This bar crosses the front of an open vehicle deck and carries a bolted-on sensor tower of about 50 kg.

With x measured from the bar's middle:
- It fits between two deck rails whose inner sides are at x = ±461.8 mm. The rails are 40 mm high, and its top is flush with theirs.
- Two 40 mm props stand under it at x = ±90.
- The tower is held by M12 bolts straight down through the bar at x = ±140 and ±420. Each bolt runs in a steel sleeve, 18 mm outside, which takes its clamping force. Two stays run from the tower down to a beam 163 mm ahead of the bar, and keep it from tipping forward or back.
- Allow 1 kN up or down at each bolt.
- Rain and salt; the inside must drain.
- 400 a year.

Box tube of 40 x 40 x 2 mm in S355 matches the rails' height and is sawn to 923.6 mm. The outer bolts sit only 42 mm from the rails and the inner ones 50 mm from the props. With 1 kN at each, the span from prop to rail bends with about 49 N m, or some 22 MPa even if the sleeves' holes are counted as empty.

Eight 18.3 mm holes, four through the top wall and four through the bottom, are there for the sleeves to pass right through and be welded at both faces. Holes of 18 mm would leave an 18 mm sleeve no play, and many would not go in; the extra 0.3 mm is for the tolerances of tube and cutting. The walls alone would cave in under an M12 bolt. Two 8 mm drains go through the bottom wall at x = ±302, between the props and the outer bolts. The bar is dip coated inside and out with the frame, which must be turned deck down in the bath to fill the bar, and upright again to drain it. Dipped upright, the bar would keep its air and stay bare inside, as both drains are in its bottom wall.

The part in CadQuery (millimetres):

```python
"""Front crossbar."""

import cadquery as cq

SIDES = (-1, 1)  # right, left
WALL = 3
WELL_X = 506.3
TUBE, TUBE_WALL, TUBE_R = 40, 2, 1  # inside radius
CRUSH_SLEEVE = (18, 2.5)  # sleeves keep the tower's bolts from crushing the tubes
SLEEVE_PLAY = 0.3  # a hole is this much wider than its sleeve, for the tolerances of tube and cutting
NUT_HEAD = 1.5
DRAIN_HOLE, DRAIN_AT = 8, 160  # closed tubes take in the dip coat and drain through holes near their ends
RAIL_X = WELL_X - WALL - NUT_HEAD - TUBE / 2
TOWER_BOLT_X = (140, 420)

RAIL_IN = RAIL_X - TUBE / 2
TOWER_BOLTS = [s * x for x in TOWER_BOLT_X for s in SIDES]


def tube(length, width=TUBE, height=TUBE, wall=TUBE_WALL):
    """Box tube along x about its middle."""
    inside = (
        cq.Workplane("XY")
        .box(length, width - 2 * wall, height - 2 * wall)
        .edges("|X")
        .fillet(TUBE_R)
    )
    return (
        cq.Workplane("XY")
        .box(length, width, height)
        .edges("|X")
        .fillet(TUBE_R + wall)
        .cut(inside)
    )


sleeve_holes = (
    cq.Workplane("XY")
    .pushPoints([(x, 0) for x in TOWER_BOLTS])
    .circle((CRUSH_SLEEVE[0] + SLEEVE_PLAY) / 2)
    .extrude(TUBE, both=True)
)

# the drains go through the lower wall only
drains = (
    cq.Workplane("XY")
    .pushPoints([(s * (RAIL_IN - DRAIN_AT), 0) for s in SIDES])
    .circle(DRAIN_HOLE / 2)
    .extrude(-TUBE)
)

result = tube(2 * RAIL_IN).cut(sleeve_holes).cut(drains)
```
